Each quadcopter has four of these arms, one per motor, and crashes use them up: 12,000 a year go into new kits alone.

Datum is the motor axis, x outward. The motor is up to 28 mm across and held by screws on a cross, either 12 mm along the arm by 16 mm across it (M2) or 16 by 19 mm (M3). A 6 mm shaft clip turns below its base.

At the other end two flat plates grip the arm from x = -65.6 inward, with M3 bolts at (-70.5, ±5.5) and (-85, 0). Nothing may reach past x = -95. The arm also spaces these plates, and 2.5 mm wires must pass between them.

An assembly jig locates the arm on the motor axis and on a 2.5 mm hole at x = -28.5. Thrust is 7 N along the motor axis. The pad may rise no more than 2 mm, to keep the motor nearly upright.

Two demands set the thickness: room for 2.5 mm wires and less than 2 mm of lift. Glass-epoxy sheet of 3 mm meets both. Over 65.6 mm of free length, at about 20 GPa, 7 N lifts the pad about 0.8 mm. The sheet is drilled and routed to a flat outline, symmetrical about its axis, so one shape serves all four corners.

The shank widens from about 17 mm near the pad to 22 mm at the outer bolts, as the moment grows. There, with both holes taken out, 494 N mm gives 21 MPa. Behind them the root tapers to a rounded end around the third bolt, at x = -91.

The pad is 28 mm wide. Its tip reaches 17.7 mm, so it meets an obstacle before the motor does. Four 3.2 mm slots cover both screw crosses, though M2 screws need washers. A 7 mm hole clears the clip. The pad also has two 2.5 mm holes, 14 mm apart.

CAD program (CadQuery, mm):

```python
"""Arm."""

import math

import cadquery as cq

ARM_T = 3
BOLT_HOLE = 3.2
PAD_TIP = 17.7
PAD_FLANK = (8.5, 13.4)
PAD_SHOULDER = (-11.5, 14.1)
ARM_NECK = (-17.5, 8.3)
ARM_ROOT = (-72, 11)
ARM_HEEL = (-91, 4)
PAD_FLANK_R, PAD_SHOULDER_R, ARM_NECK_R = 4, 2, 5
ARM_ROOT_R, ARM_HEEL_R = 12, 5
SHAFT_HOLE = 7
MOTOR_SLOT_W = 3.2
MOTOR_SLOT_INNER, MOTOR_SLOT_ALONG, MOTOR_SLOT_ACROSS = 13, 16, 19  # 16 x 19 M3 motor cross; M2 screws go in to 12
SMALL_HOLE = 2.5
PAD_HOLE = (-4.3, 7)
SHANK_HOLE_X = -28.5
OUTER_BOLT = (-70.5, 5.5)
INNER_BOLT_X = -85


def both_sides(*points):
    return [(x, side * y) for x, y in points for side in (1, -1)]


def round_corners(body, radius, point):
    """Fillets the upright edges of a body that lie at this point and at its mirror image."""
    return (
        body.edges("|Z")
        .filter(lambda e: math.dist((e.Center().x, abs(e.Center().y)), point) < 0.01)
        .fillet(radius)
    )


flank = [PAD_FLANK, PAD_SHOULDER, ARM_NECK, ARM_ROOT, ARM_HEEL]
arm = (
    cq.Workplane("XY")
    .polyline(flank + [(x, -y) for x, y in reversed(flank)])
    .threePointArc((PAD_TIP, 0), PAD_FLANK)
    .close()
    .extrude(ARM_T)
)
arm = round_corners(arm, PAD_FLANK_R, PAD_FLANK)
arm = round_corners(arm, PAD_SHOULDER_R, PAD_SHOULDER)
arm = round_corners(arm, ARM_NECK_R, ARM_NECK)
arm = round_corners(arm, ARM_ROOT_R, ARM_ROOT)
arm = round_corners(arm, ARM_HEEL_R, ARM_HEEL)

for spacing, angle in ((MOTOR_SLOT_ALONG, 0), (MOTOR_SLOT_ACROSS, 90)):
    arm = (
        arm.polarArray((spacing + MOTOR_SLOT_INNER) / 4, angle, 360, 2)
        .slot2D((spacing - MOTOR_SLOT_INNER) / 2 + MOTOR_SLOT_W, MOTOR_SLOT_W)
        .cutBlind(ARM_T)
    )

result = (
    arm.pushPoints([(0, 0)])
    .circle(SHAFT_HOLE / 2)
    .cutBlind(ARM_T)
    .pushPoints(both_sides(PAD_HOLE) + [(SHANK_HOLE_X, 0)])
    .circle(SMALL_HOLE / 2)
    .cutBlind(ARM_T)
    .pushPoints(both_sides(OUTER_BOLT) + [(INNER_BOLT_X, 0)])
    .circle(BOLT_HOLE / 2)
    .cutBlind(ARM_T)
)
```
